This part joins a gearmotor's shaft to the drive wheel of a robotic mower; 12,000 are needed a year. Measure outward from the face that the wheel bears on. The 12 mm shaft ends at 14 mm and has a 4 mm cross hole at 7 mm for a spring pin, 16 mm long. The wheel and its cover make a stack 21.6 mm thick with a 16.2 mm bore. Six pegs of the wheel, 5.9 mm across on a 34 mm circle, reach 3.8 mm inward past the face. An M12 washer, 2.5 mm thick, and a lock nut, 14.4 mm high, hold the stack, which is plastic and must not be crushed. A seal housing begins 4.5 mm inside the face, and a cap leaves room out to 40 mm. Torque peaks at 9 N m, in wet grass.

Torque comes in through the cross pin and leaves through the six pegs. The pin decides the material: 9 N m at a mean radius of 7 mm presses with 640 N on each 2 mm wall of the 16 mm nose. Over 8 mm² that is 80 MPa, too much for plastic but easy for 6061-T6, which also stands wet grass. Everything except the pin and peg holes is round about one axis, so I turn it from bar and drill those holes in a jig.

The flange is 44 mm across and 4 mm thick, with six 6 mm holes, and leaves 0.5 mm to the seal housing. The nose ends in a shoulder at 21.3 mm. The nut therefore squeezes the stack by 0.3 mm before its washer meets metal. The shaft bore is blind and keeps its full width to 15 mm, so the M12 end stays solid. That end stops at 39.5 mm, just under the cap.

The part in build123d (millimetres):

```python
"""Wheel hub. Its origin is the face that the wheel bears on."""

import math
from build123d import *

DRAFT = 1.0
WALL = 2.6  # the wheel's cover, where the nut holds it
SPOKES = 6
WHEEL_BOSS = 19
OUTPUT_D = 12
HUB_SQUEEZE = 0.3  # the nut squeezes wheel and cover by so much before its washer meets the hub's shoulder
HUB_FLANGE_D, HUB_FLANGE, HUB_NOSE_D, HUB_NOSE, HUB_END, HUB_BORE = 44, 4, 16, WHEEL_BOSS + WALL - HUB_SQUEEZE, 39.5, 15
HUB_THREAD = 12
HUB_RELIEF = (9.4, 3.15)
HUB_PIN_D = 4
HUB_PIN_AT = 7
DRIVE_PEG_D, DRIVE_CIRCLE = 6, 34  # a peg under each spoke of the wheel stands in a hole of the hub's flange
LEAD_IN = 0.4


def slope(angle=DRAFT):
    return math.tan(math.radians(angle))


def peg(at, d, z0, z1, draft=0.0):
    """A round peg or hole, d across at z0, which narrows toward z1 by the draft."""
    plane = Plane((at[0], at[1], z0), x_dir=(1, 0, 0), z_dir=(0, 0, z1 - z0))
    high = abs(z1 - z0)
    return Solid.make_cone(d / 2, d / 2 - high * slope(draft), high, plane) if draft else Solid.make_cylinder(d / 2, high, plane)


def turned(profile, at=(0, 0)):
    """A half section (radius, z), revolved about an upright axis."""
    return Pos(at[0], at[1]) * Solid.revolve(Face(Wire.make_polygon([(r, 0, z) for r, z in profile])), 360, Axis.Z)


def polar(radius, count, start=0.0, at=(0, 0)):
    return [(at[0] + radius * math.cos(a), at[1] + radius * math.sin(a)) for a in (math.radians(start + 360 * k / count) for k in range(count))]


r, flange, m, (neck, relief), bore = HUB_NOSE_D / 2, HUB_FLANGE_D / 2, HUB_THREAD / 2, HUB_RELIEF, OUTPUT_D / 2
with BuildPart() as hub:
    add(turned([(0, -HUB_FLANGE), (flange - LEAD_IN, -HUB_FLANGE), (flange, LEAD_IN - HUB_FLANGE), (flange, -LEAD_IN), (flange - LEAD_IN, 0), (r, 0), (r, HUB_NOSE - LEAD_IN), (r - LEAD_IN, HUB_NOSE),
                (neck / 2, HUB_NOSE), (neck / 2, HUB_NOSE + relief), (m, HUB_NOSE + relief), (m, HUB_END - m + neck / 2), (neck / 2, HUB_END), (0, HUB_END)]))
    add(turned([(0, -HUB_FLANGE), (bore + LEAD_IN, -HUB_FLANGE), (bore, LEAD_IN - HUB_FLANGE), (bore, HUB_BORE), (0, HUB_BORE + bore * slope(20))]), mode=Mode.SUBTRACT)
    with Locations((0, 0, HUB_PIN_AT)):
        Cylinder(HUB_PIN_D / 2, 2 * HUB_NOSE_D, rotation=(0, 90, 0), mode=Mode.SUBTRACT)
    add([peg(p, DRIVE_PEG_D, -HUB_FLANGE, 0) for p in polar(DRIVE_CIRCLE / 2, SPOKES)], mode=Mode.SUBTRACT)

result = hub.part
```
